We need the leaf of a lid hinge. The same piece, turned over, must serve on the robot's body and on its lid, so each left-hand hinge uses two: 200 a year.

Datum is the pin's axis at the middle of the hinge. The pin is 8 mm in diameter and 40.1 mm long, with its ends rolled over. The body's top lies 6.1 mm below the axis and the lid's underside 6.1 mm above. Both have M4 threads 14 mm ahead of the axis, 12 mm to either side. A strap begins 21.5 mm from the middle, and a screw ear of the food liner 29 mm ahead. The lid opens 80°. The lid drive can load the hinge with 230 N in any direction across the pin. It lives outdoors under the lid's edge, where road salt collects. The right-hand hinge will be the mirror image, so that the lid can't slide off.

Salt and a bearing surface without paint point to stainless steel. I laser-cut the leaf from 2 mm 304 sheet and curl its knuckle, so no weld is needed.

The curl has an 8.2 mm bore and 6.1 mm outer radius, exactly the distance from axis to body and lid. Both leaves then lie flat on their faces. The knuckle fills one half of the 40 mm width, less 0.1 mm of play; the turned-over partner fills the other. Opposite the knuckle the blade is cut back to 7.1 mm from the axis, which clears the partner by 1 mm.

The load tries to open the curl. With a lever of 5.1 mm it bends the 19.9 × 2 mm strip by 230 × 5.1 / 13.3 = 88 MPa. Pulling up and forward, it bends the blade at its cut-back with a lever of 8.7 mm, by 230 × 8.7 / 13.3 = 150 MPa, still under the yield strength near 205.

The blade reaches 22 mm ahead, short of the liner's ear, and has two 4.5 mm holes.

The part in build123d (millimetres):

```python
"""Left hinge leaf. The two hinges are of opposite hand, so that the lid's knuckles are shut in between those of the shell."""

from build123d import *

PLAY = 0.1
LEAF_T, KNUCKLE_BORE, LEAF_W, LEAF_L, LEAF_HOLE_Y = 2, 8.2, 40, 22, 14
KNUCKLE_R = KNUCKLE_BORE / 2 + LEAF_T
LID_SCREW_PITCH = 24
CLEARANCE = {3: 3.4, 4: 4.5, 5: 5.5, 6: 6.6}


def leaf_blade():
    with BuildSketch() as blade:
        Polygon((-LEAF_W / 2, -LEAF_L), (LEAF_W / 2, -LEAF_L), (LEAF_W / 2, 0), (PLAY, 0), (PLAY, -KNUCKLE_R - 1), (-LEAF_W / 2, -KNUCKLE_R - 1), align=None)
        fillet(blade.vertices().group_by(Axis.Y)[0], 3)
        with Locations((0, -LEAF_HOLE_Y)), GridLocations(LID_SCREW_PITCH, 1, 2, 1):
            Circle(CLEARANCE[4] / 2, mode=Mode.SUBTRACT)
    return blade.sketch


right = False

with BuildPart() as leaf:  # the pin lies along x; two leaves, one turned over, make a hinge
    extrude(Plane.XY.offset(-KNUCKLE_R) * leaf_blade(), LEAF_T)
    with BuildSketch(Plane.YZ.offset(PLAY)):
        Circle(KNUCKLE_R)
        Circle(KNUCKLE_BORE / 2, mode=Mode.SUBTRACT)
        Rectangle(KNUCKLE_R, KNUCKLE_R, align=Align.MAX, mode=Mode.SUBTRACT)
    extrude(amount=LEAF_W / 2 - PLAY)
    if right:
        mirror(about=Plane.YZ, mode=Mode.REPLACE)

result = leaf.part
```
